A closed motor needs a fan on its rear shaft end, to draw air in through a grille and send it forward along the frame's fins. It turns at 1,380 rpm, in either direction, in damp, dusty halls up to 40 °C.

Distances in mm, rearward from the front of the fan's seat:
- Shaft: tapers from 12.36 at 0 to 12.00 at 18, with a flat 5 from the axis that starts at 3. A circlip sits at 18.1.
- Motor end shield: its hub ends at -2.
- Cowl: 140 bore, with the grille's inner face at 34. The grille is open to a 47 radius in 6 mm squares, so moving parts must stay at least 5 away from it.
- Frame: 110 across its body, so the air goes forward between 110 and 140.

We will order 5,000 a year.

Because the motor may run either way, the nine blades are straight and radial; curved ones would favour one direction. The fan is injection-moulded in glass-filled polypropylene, which does not rust in damp air and comes out of the mould with blades, disc and hub in one piece.

A 2 mm disc closes the motor side. Air therefore enters from the grille, is thrown outward and turns forward round the disc. At 116 mm across, the fan leaves a 12 mm ring inside the cowl for it. The blades are 26 mm high, which keeps them 8 mm from the grille. Toward the hub they slope down, to open the middle for incoming air.

The bore follows the shaft's taper, which is also the draft the mould needs, and is 0.09 mm tight along all 18 mm. Plastic relaxes in time, so a flat in the bore carries the drive if the grip fades. The circlip stops the fan from working off the taper.

The model, in build123d:

```python
"""Fan."""

import math
from build123d import *

DIE_DRAFT = 2
FAN_D = 116
FAN_H = 26
FAN_HUB_D = 18
FAN_HUB_L = 18
FAN_WALL = 2
BLADES = 9
FAN_BORE, FAN_GRIP, FAN_FLAT, FLAT_FROM = 12, 0.09, 5, 3
FAN_TAPER = 0.18  # the seat is turned to the draft of the moulded bore


def tan(degrees):
    return math.tan(math.radians(degrees))


def outline(corners):
    """A face through (u, v) or (u, v, radius)."""
    points = [corner[:2] for corner in corners]
    clockwise = sum(a[0] * b[1] - a[1] * b[0] for a, b in zip(points, points[1:] + points[:1])) < 0
    with BuildSketch() as face:
        Polygon(*points[::-1 if clockwise else 1], align=None)
        for u, v, *radius in corners:
            if radius:
                fillet(face.vertices().sort_by_distance((u, v, 0))[0], *radius)
    return face.sketch


def prism(corners, start, end, taper=0):
    """An outline extruded along z, narrowing by the taper."""
    with BuildPart() as solid:
        with BuildSketch(Plane.XY.offset(start)):
            add(outline(corners))
        extrude(amount=end - start)
        if taper:
            draft(solid.faces().filter_by(Plane.XY, reverse=True), Plane.XY.offset(start), taper)
    return solid.part


def oblong(u0, u1, v0, v1, *radius):
    return [(u0, v0, *radius), (u1, v0, *radius), (u1, v1, *radius), (u0, v1, *radius)]


def turned(profile):
    """A solid of revolution about z through (r, z) or (r, z, radius)."""
    with BuildPart() as solid:
        with BuildSketch(Plane.XZ):
            add(outline(profile))
        revolve(axis=Axis.Z)
    return solid.part


def boss(d, height, taper=DIE_DRAFT):
    """A drafted boss on z = 0, d across at its top."""
    return turned([(0, 0), (d / 2 + abs(height) * tan(taper), 0), (d / 2, height), (0, height)])


def fan_bore():
    with BuildPart() as bore:
        taper = math.degrees(FAN_TAPER / FAN_HUB_L)
        add(boss(FAN_BORE - FAN_GRIP, FAN_HUB_L, taper))
        add(Pos(Z=FAN_HUB_L) * Rot(X=180) * prism(oblong(FAN_FLAT, FAN_BORE, -FAN_BORE, FAN_BORE), 0, FAN_HUB_L - FLAT_FROM - 0.5, taper), mode=Mode.SUBTRACT)
    return bore.part


r, hub = FAN_D / 2, FAN_HUB_D / 2
with BuildPart() as fan:
    with PolarLocations(0, BLADES):
        add(prism(oblong(hub - 1, r - 1, -FAN_WALL / 2, FAN_WALL / 2), 0, FAN_H, 0.8))
    add(turned([(0, 0), (r, 0), (r, FAN_H), (r / 2, FAN_H), (hub, FAN_HUB_L / 2), (0, FAN_HUB_L / 2)]), mode=Mode.INTERSECT)
    add([boss(FAN_D, FAN_WALL), boss(FAN_HUB_D - 0.5, FAN_HUB_L, 1)])
    fillet([e for e in fan.edges().filter_by_position(Axis.Z, FAN_WALL - 0.01, FAN_WALL + 0.01) if e.length < r and e.center().length < r - 10], 0.6)
    add(fan_bore(), mode=Mode.SUBTRACT)

result = fan.part
```
